A robot's turret turns through ±170°. Please design the peg that ends this travel if the control fails. It stands out radially from the turret, an aluminium casting.

Take the casting's face round the peg as datum. The casting has a bore of 24.1 mm, 30 deep, and under it lie 22 mm more of solid metal that you may use. Outside, a urethane sleeve of 24.05 bore, 36 outside and 42 long is bonded over the peg after the peg is in. The sleeve runs against a fixed steel post 24 mm in diameter. At the drive's peak torque the post pushes sideways with 5.5 kN, 22 mm out from the face.

Only the outer end can be reached when fitting it. The peg must not work loose or bend. We need 60 a year, for indoor use.

The load is bending: 5.5 kN × 22 mm = 121 N m at the casting's face. On a 24 mm round that is about 90 MPa, which C45 carries without heat treatment. The bore fixes that diameter, so I turn the peg from 24 mm bar and leave the outside as it comes.

The body is 72 long: 30 in the bore and 42 under the sleeve. With the full 30 sunk, the highest pressure on the aluminium is about 65 MPa. The body takes all the side load, so the thread only has to hold the peg in. It is an M10 stud, 18 long and in one piece with the peg. A 7.6 undercut behind it lets the shoulder seat on the bore's floor. Tightening alone does not keep so short a stud from working loose under shaking and knocks, so I have stud and tapped hole degreased, and medium thread locker put on the thread when the peg is fitted.

A 6.5 cross hole, 7 from the outer end, takes a tommy bar for tightening, and the sleeve then covers it. Both ends are chamfered, and the peg is blackened against rust.

The model, in CadQuery:

```python
"""Stop peg. z = 0 is its shoulder, on the bore's floor, 30 under the casting's face; +z points out of the casting."""

import cadquery as cq

STOP_D = 24
BUFFER_L = 42
STOP_PEG_SUNK = 30

length = STOP_PEG_SUNK + BUFFER_L

# The M10 stud is degreased and takes medium thread locker when fitted
stud = cq.Workplane("XY", origin=(0, 0, -18)).circle(10 / 2).extrude(15).faces("<Z").edges().chamfer(1)
neck = cq.Workplane("XY", origin=(0, 0, -3)).circle(7.6 / 2).extrude(3)

post = (
    cq.Workplane("XY")
    .circle(STOP_D / 2)
    .extrude(length)
    .faces("<Z")
    .edges()
    .chamfer(0.5)
    .faces(">Z")
    .edges()
    .chamfer(1)
    .union(neck)
    .union(stud)
)

bore = cq.Workplane("YZ", origin=(0, 0, length - 7)).circle(6.5 / 2).extrude(STOP_D, both=True)  # for a tommy bar

result = post.cut(bore)
```
